Two thrust bearings side by side hold the ball screw of a small positioning stage, and their outer rings must be clamped hard against a shoulder. From the exposed ring face, which is 11 mm across with shields up to 9 mm, set back 0.3 mm, the housing bore has an M14 x 0.5 thread from 0.5 to 4.5 mm out, and a plain 13.5 mm bore between thread and bearing. This bore runs on 0.3 mm past the ring face, so the ring stands proud of its 11 mm seat. A 6.4 mm spacer turns with the screw through the middle, and a nut turning with it begins 4.2 mm out. The clamping piece is tightened through a 15 mm bore before the screw goes in, and takes up to 560 N of thrust. Six hundred are needed each year, two for each stage.

The piece is a threaded ring, turned from 303 stainless steel. It is 4 mm long, which leaves 0.2 mm to the turning nut.

The housing's thread stops short of the bearing, so the last 1.2 mm of the ring is a plain nose of 12.6 mm that passes through the 13.5 mm bore and presses on the outer ring. The other 2.8 mm carries thread. Counting half its height as metal, 560 N gives 560 / (π × 13.5 × 1.4) = 9 MPa in shear.

With the screw not yet in place, the hole itself can take the tool. I bore it to 8.2 mm and broach an 8 mm hexagon through it, so a standard key fits and no pin holes or slots are needed. The corners reach 9.2 mm, which leaves 1.7 mm of nose there. Between them the nose overlaps the bearing's shields, but these are set back. The spacer turns inside with 0.9 mm all round.

The model, in CadQuery:

```python
"""Bearing cap. Screws into the housing and clamps the outer rings with its nose, before the ball screw goes in.

z runs from the cap's outer face toward the bearing, whose ring face is at z = 4.
"""

import math

import cadquery as cq

CAP = 14
CAP_LENGTH = 4
CAP_NOSE, CAP_NOSE_LENGTH, CAP_CHAMFER, CAP_BORE, CAP_KEY = 12.6, 1.2, 0.35, 8.2, 8  # takes an 8 mm hexagon key

thread = CAP_LENGTH - CAP_NOSE_LENGTH
corner = CAP_KEY / 2 / math.cos(math.pi / 6)
key = (
    cq.Workplane("XY")
    .polyline([(corner * math.cos(math.radians(a)), corner * math.sin(math.radians(a))) for a in range(0, 360, 60)])
    .close()
    .extrude(CAP_LENGTH)
)
cap = (
    cq.Workplane("XY")
    .circle(CAP / 2)
    .extrude(thread)
    .faces(">Z")
    .edges()
    .chamfer(CAP_CHAMFER)
    .faces(">Z")
    .workplane()
    .circle(CAP_NOSE / 2)
    .extrude(CAP_NOSE_LENGTH)
    .faces(">Z")
    .workplane()
    .hole(CAP_BORE)
    .cut(key)
)

result = cap
```
